An insulating cap sits on each end of every stator tooth and guides the wire round it. A motor has nine teeth, so 180,000 caps are needed a year, one design for both ends.

Datum: end face of the tooth, z = 0, the motor axis at x = 0, the tooth along x.

- Tooth: 4.4 mm wide, x 13.1 to 20.5. It offers a 1.2 mm hole at x 22 and a pit 1 mm across, 0.25 mm deep, at x 13.7.
- Slot insulation, 0.25 mm thick, stands 3 mm out of the slots along the tooth.
- The wound coil rises to z 7.2.
- Two knurled 1 mm terminal pins, on radius 22.1 at ±9 degrees, pressed 3 mm in.
- A wiring board rests at z 9.5.
- Rotor space ends at radius 12.1; an insulating sleeve begins at 23.7. The next caps stand 40 degrees away.
- Winding heat to 130 °C, where the thermistors trip, winding tension, mains voltage.

The cap has to stay stiff under wire tension, stand 130 °C and not feed a flame, so it is moulded in PBT with 30% glass, grade V0.

The wire runs over a saddle 3.7 mm high with rounded edges. That is 0.7 mm above the slot insulation, which laps its sides and leaves no bare iron at the joint. Cheeks 0.9 mm thick and 7.8 mm high hold the 7.2 mm coil at both ends. The inner one starts at radius 12.2, just outside the rotor space.

Two round sockets at the outer cheek take the pins, which hold by their knurl. A 2 mm post between them stops the board at 9.5 mm. The pin holes are 1.02 mm. A moulded hole can vary by some 0.02 mm either way, so it comes out at 1.00 to 1.04 mm, and the plain 1 mm shank never stretches the socket. The pins must be ordered with 1.08 to 1.12 mm over the knurl, which then bites by 0.04 to 0.12 mm, and the plastic that its ridges push aside finds room between them. An undersize hole would grip the shank as well, but this plastic breaks when stretched by some 2.5%: a 0.99 mm hole can come out at 0.97 mm and be stretched by 3%, and a 0.94 mm hole is stretched by 6%.

A 1.12 mm peg, 2.5 mm long, and a small nib fix position and angle, so the cap cannot swing while it is wound. The saddle is cored from below to 1.1 mm side walls, which keeps the moulding even.

The part in CadQuery (millimetres):

```python
"""Coil former. The cap on each end of a tooth; z = 0 lies on the stack. Its saddle lifts the wire clear of the iron, and the slot liners lap its sides."""

import math
import cadquery as cq

TEETH = 9
TOOTH_W = 4.4
SHOE_X = 13.1
YOKE_X = 20.5
PEG_D = 1
PEG_H = 0.25
PEGS = [(13.7, 0), (22.3, 4), (22.3, -4)]
FORMER_HOLE_D, FORMER_HOLE_X = 1.2, 22
LINER_T = 0.25
SLOT_GAP = 0.55  # from a coil to the middle of its slot: two plies of liner
FORMER_T, FORMER_H, FORMER_DRAFT = 0.9, 7.8, 0.5
SADDLE_H, SADDLE_R, SADDLE_WALL, FORMER_PEG_L = 3.7, 0.7, 1.1, 2.5
POST_D, BOARD_POST_D, POST_H = 2.6, 2, 9.5
PIN_D = 1
PIN_DEPTH = 3
PIN_R = 22.1
PIN_ANGLE = 9  # the pins stand in pairs, so that the board cannot go on half a tooth out


def polar(r, angle):
    return r * math.cos(math.radians(angle)), r * math.sin(math.radians(angle))


def slope(angle):
    return math.tan(math.radians(angle))


HALF_PITCH = 180 / TEETH
SOCKETS = [polar(PIN_R, side * PIN_ANGLE) for side in (-1, 1)]


def slot_edge(x, gap=SLOT_GAP):
    return x * slope(HALF_PITCH) - gap


former = (
    cq.Workplane("XY", origin=((SHOE_X + YOKE_X) / 2, 0, 0))
    .rect(YOKE_X - SHOE_X + FORMER_T, TOOTH_W)
    .extrude(SADDLE_H, taper=FORMER_DRAFT)
    .faces(">Z")
    .edges("|X")
    .fillet(SADDLE_R - LINER_T)
)
for x, half in ((SHOE_X - FORMER_T, slot_edge(SHOE_X)), (YOKE_X, slot_edge(YOKE_X))):
    former = former.union(
        cq.Workplane("XY", origin=(x + FORMER_T / 2, 0, 0))
        .rect(FORMER_T, 2 * half)
        .extrude(FORMER_H, taper=FORMER_DRAFT)
    )

pocket_l = YOKE_X - SHOE_X - 1.7
pocket = cq.Sketch().rect(pocket_l, TOOTH_W - 2 * SADDLE_WALL).vertices().fillet(0.5)
former = former.cut(
    cq.Workplane("XY", origin=(YOKE_X - 0.3 - pocket_l / 2, 0, 0))
    .placeSketch(pocket)
    .extrude(SADDLE_H - SADDLE_WALL, taper=2)
)

# two pin sockets, and a post for the wiring board
former = former.union(
    cq.Workplane("XY").pushPoints(SOCKETS).circle(POST_D / 2).extrude(FORMER_H, taper=FORMER_DRAFT)
)
former = former.union(
    cq.Workplane("XY").center(FORMER_HOLE_X, 0).circle(BOARD_POST_D / 2).extrude(POST_H, taper=FORMER_DRAFT)
)
former = former.cut(
    cq.Workplane("XY", origin=(0, 0, FORMER_H))
    .pushPoints(SOCKETS)
    .circle(PIN_D / 2 + 0.01)  # clears the shank, which would split the socket; the knurl grips
    .extrude(-PIN_DEPTH)
)

# a peg in the yoke and a nib in the tooth's pit locate it
for place, d, length, taper in (((FORMER_HOLE_X, 0), FORMER_HOLE_D, FORMER_PEG_L, 2), (PEGS[0], PEG_D, PEG_H - 0.05, 10)):
    former = former.union(
        cq.Workplane("XY").center(*place).circle(d / 2 - 0.04).extrude(-length, taper=taper)
    )

result = former
```
